Please design the long edge member of a folding ramp for a 500 kg tracked robot. It runs from the ground up to a hinge, and a person lifts the ramp by hand.

All lengths are from the lower end. The hinge is a 16 mm shoulder screw, crosswise, at 540 mm; its shoulder is 40 mm long and also needs 1 mm of side play. Three cross members 30 mm high butt against the inner face at 15, 270 and 490 mm. A 3 mm running surface is welded on top. The sill's face is 24 mm beyond the hinge axis.

If the robot rocks onto one track, its rear end puts 2,450 N on one member at mid-length. Allow for a jolt that doubles this. Outdoor use. Each ramp has two, so 80 a year.

At mid-span the jolt gives 4,900 N × 540 mm / 4 = 662 N m. Square tube 30 × 30 × 3 has a modulus of about 2,490 mm³, so the stress is 266 MPa. S235 would yield at that; S355 doesn't, and it keeps the section small enough to lift by hand.

The 30 mm height matches the cross members, so all tops are level under the running surface. The width leaves room on the 40 mm shoulder for the 1 mm of play.

The tube is sawn to 555 mm and drilled 16.5 mm through both walls at 540. It ends 15 mm beyond the hinge axis. Its corner then swings on a radius of about 21 mm and clears the sill at 24 mm. The hole sits where the bending moment is nil, and 2,450 N on two 3 mm walls presses the screw with only 26 MPa.

One piece serves both edges of the ramp.

The model, in build123d:

```python
"""Ramp side."""

from build123d import *

RAMP_L = 540
RAMP_TUBE = 30
RAMP_PIN = 16
RAMP_WALL = 3
RIVET_NUTS = {5: (7, 12), 6: (9, 11), 8: (11, 15.5)}  # hole, length as set
X, Y, Z = Vector(1, 0, 0), Vector(0, 1, 0), Vector(0, 0, 1)
UP = (Align.CENTER, Align.CENTER, Align.MIN)


def aim(at, way, across=None):
    """A place whose z points along way."""
    return (Plane(at, x_dir=across, z_dir=way) if across is not None else Plane(at, z_dir=way)).location


def rod(at, way, d, length, mode=Mode.ADD):
    with Locations(aim(at, way)):
        Cylinder(d / 2, length, align=UP, mode=mode)


def drill(at, way, d, depth):
    rod(at, way, d, depth, Mode.SUBTRACT)


def rivet_hole(at, way, d, depth):
    """The countersunk hole of a rivet nut."""
    hole = RIVET_NUTS[d][0]
    spin((0, 0), (hole + 3, 0), (hole, 1.5), (hole, depth), (0, depth), place=aim(at, way), mode=Mode.SUBTRACT)


def spin(*points, place=Location(), mode=Mode.ADD):
    """A body of revolution about z through points (diameter, z)."""
    add(place * Solid.revolve(Face(Wire.make_polygon([(d / 2, 0, z) for d, z in points])), 360, Axis.Z), mode=mode)


length = RAMP_L + RAMP_TUBE / 2
drilled = [(X, RAMP_PIN + 0.5, True, [(0, RAMP_L)])]
nuts = ()
size = RAMP_TUBE
wall = RAMP_WALL
corner = RAMP_WALL + 1

with BuildPart() as part:
    with BuildSketch():
        RectangleRounded(size, size, corner)
        RectangleRounded(size - 2 * wall, size - 2 * wall, corner - wall, mode=Mode.SUBTRACT)
    extrude(amount=length)
    for side, d, through, points in drilled:
        for across, z in points:
            drill(side * (size / 2) + (X if side.Y else Y) * across + Z * z, -side, d, size if through else wall + 1)
    for side, d, points in nuts:
        for across, z in points:
            rivet_hole(side * (size / 2) + (X if side.Y else Y) * across + Z * z, -side, d, wall + 1)

result = part.part
```
